Upright 29 mm tubes ride clockwise in a turning wheel, with their centres on a 220 mm radius. This part keeps them in their pockets from the loading point at 270 degrees round to 90 degrees. Datum: the wheel's axis and the table's face; angles anticlockwise from +x.

- The wheel's rim is at radius 232.
- Three steel supports stand at radius 270, at 105, 170 and 225 degrees. Each has a shoulder at height 27 and a 14 mm spigot up to height 67.2, with an M8 bolt and a 24 mm washer on top.
- A 20 mm rod passes at radius 268, 150 degrees.
- A vibrating track, 34 mm wide, arrives along x = 0 from -y and must not be touched.
- A gate slides in a table opening beside the track, x -68 to 19, y -305 to -235, rising to height 23. Cover it on the -x side of the track.
- The next guide starts at x 0.5, at 90 degrees.
- Wet at times. 40 a year.

Tubes rub along this wall at every step, so it is acetal, faced and routed from stress-relieved plate.

The inner wall is at radius 235. A tube's outside runs at 234.5, so it has half a millimetre of play and can't leave its pocket, while the wheel's rim clears by 3 mm. The outer edge at radius 300 leaves at least 22 mm of material round the support holes.

The thickness is 40 mm, 0.2 mm less than the spigots are long. The bolts thus tighten on steel and the plastic isn't crushed. Holes of 14.1 mm locate the guide, and one of 20.5 mm passes the rod.

Beside the track the plate is squared out to x -165, y -305 and lies 4 mm above the gate. It ends at x -19, which leaves the shaking track 2 mm. The corner where tubes enter is rounded to 5 mm.

The part in build123d (millimetres):

```python
"""Left guide. Here z = 0 is its underside, 27 mm above the table's face."""

import math
from build123d import *

TABLE_R = 300
TABLE_FRONT = 305
GUIDE_T = 40
GUIDE_IN_R = 235
GUIDE_LOBE_X = 165
BLOCK_R = 15
GUIDE_HOLE = 14.1
GUIDE_POST_R = 270
LEFT_POSTS = (225, 170, 105)
RIGHT_POSTS = (75, 8)
TRACK_BAR = (30, 15)
TRACK_SIDE_T = 2
TRACK_NOTCH = TRACK_BAR[0] / 2 + TRACK_SIDE_T + 2
SENSOR_R = 268
SENSOR_ROD_WAY = 20.5
SENSOR_ANGLES = (150, 0)


def polar(r, angle, centre=(0, 0)):
    return (centre[0] + r * math.cos(math.radians(angle)), centre[1] + r * math.sin(math.radians(angle)))


LEFT_POST_AT, RIGHT_POST_AT = ([polar(GUIDE_POST_R, a) for a in angles] for angles in (LEFT_POSTS, RIGHT_POSTS))
SENSOR_ROD_AT = [polar(SENSOR_R, a) for a in SENSOR_ANGLES]
CUT = Mode.SUBTRACT


def holes(d, places, depth=None):
    with Locations(*places):
        Hole(d / 2, depth)


def span(x0, x1, y0, y1, mode=Mode.ADD):
    with Locations(((x0 + x1) / 2, (y0 + y1) / 2)):
        Rectangle(abs(x1 - x0), abs(y1 - y0), mode=mode)


def nearest(sketch, *spots):
    return [sketch.vertices().sort_by_distance((*at, 0))[0] for at in spots]


with BuildPart() as guide:
    with BuildSketch() as outline:
        Circle(TABLE_R)
        span(-GUIDE_LOBE_X, 0, -TABLE_FRONT, 0)
        Circle(GUIDE_IN_R, mode=CUT)
        span(-0.5, TABLE_R, 0, TABLE_R, CUT)
        span(-TRACK_NOTCH, TABLE_R, -TABLE_FRONT, 0, CUT)
        fillet(nearest(outline, (-GUIDE_LOBE_X, -TABLE_FRONT), (-GUIDE_LOBE_X, -250)), BLOCK_R)
        fillet(nearest(outline, (-TRACK_NOTCH, -GUIDE_IN_R)), 5)
    extrude(amount=GUIDE_T)
    holes(GUIDE_HOLE, LEFT_POST_AT)
    holes(SENSOR_ROD_WAY, SENSOR_ROD_AT[:1])

result = guide.part
```
